- Closes the last gap in a refrigerant circuit once the evaporator and compressor are both bolted in.
- It joins two upright copper tubes, each 6 mm across and open at the top. Their ends are level and 78 mm apart; the last 10 mm of each is free for the joint.
- One tube belongs to the compressor, which sways on rubber mounts; the other ends a long flexible loop.
- Above the tube ends 35 mm is free, and 5 mm of foam will go round the link.
- Cold vapour, up to 12 bar at rest.
- The joints are brazed on the spot and never opened. 3,000 a year.

Two level, upright ends invite a part that drops over both from above, so the link is an inverted U. Nothing already bolted down has to move to fit it.

It slips over the tubes, so its bore must exceed 6 mm. Soft copper of 7 x 0.4 mm gives 6.2 mm, a braze gap of 0.1 mm all round. Hoop stress at 12 bar is 1.2 MPa x 6.2 / (2 x 0.4) = 9 MPa, low for annealed copper.

Each leg is 23 mm to the corner. The bend takes 12 mm of that and 11 mm stays straight: 10 mm for the lap and 1 mm to spare. The 12 mm centre-line radius is 1.7 diameters, which this tube bends to without kinking.

The top of the link stands 16.5 mm above the tube ends, or about 21 mm with its foam, within the free 35 mm. The long loop beside it takes most of the sway.

CAD program (CadQuery, mm):

```python
"""Suction link."""

import cadquery as cq

HEAVY = 1.2
COIL_TUBE = 7
COIL_WALL = 0.4
COMPRESSOR_AT = cq.Vector(-82, -92, HEAVY)
SUCTION_PORT = cq.Vector(36, 50, 170)
PIPE_R = 12
SOCKET = 10

SUCTION_END = COMPRESSOR_AT + SUCTION_PORT
LINK_START = cq.Vector(-124, SUCTION_END.y, SUCTION_END.z - SOCKET)
LINK_TOP = SUCTION_END.z + PIPE_R + 1
d = COIL_TUBE
wall = COIL_WALL
radius = PIPE_R

path = (
    cq.Workplane("XZ", origin=(0, SUCTION_END.y, 0))
    .moveTo(LINK_START.x, LINK_START.z)
    .lineTo(LINK_START.x, LINK_TOP - radius)
    .tangentArcPoint((radius, radius))
    .lineTo(SUCTION_END.x - radius, LINK_TOP)
    .tangentArcPoint((radius, -radius))
    .lineTo(SUCTION_END.x, SUCTION_END.z - SOCKET)
)

result = (
    cq.Workplane("XY", origin=LINK_START.toTuple())
    .circle(d / 2)
    .circle(d / 2 - wall)
    .sweep(path)
)
```
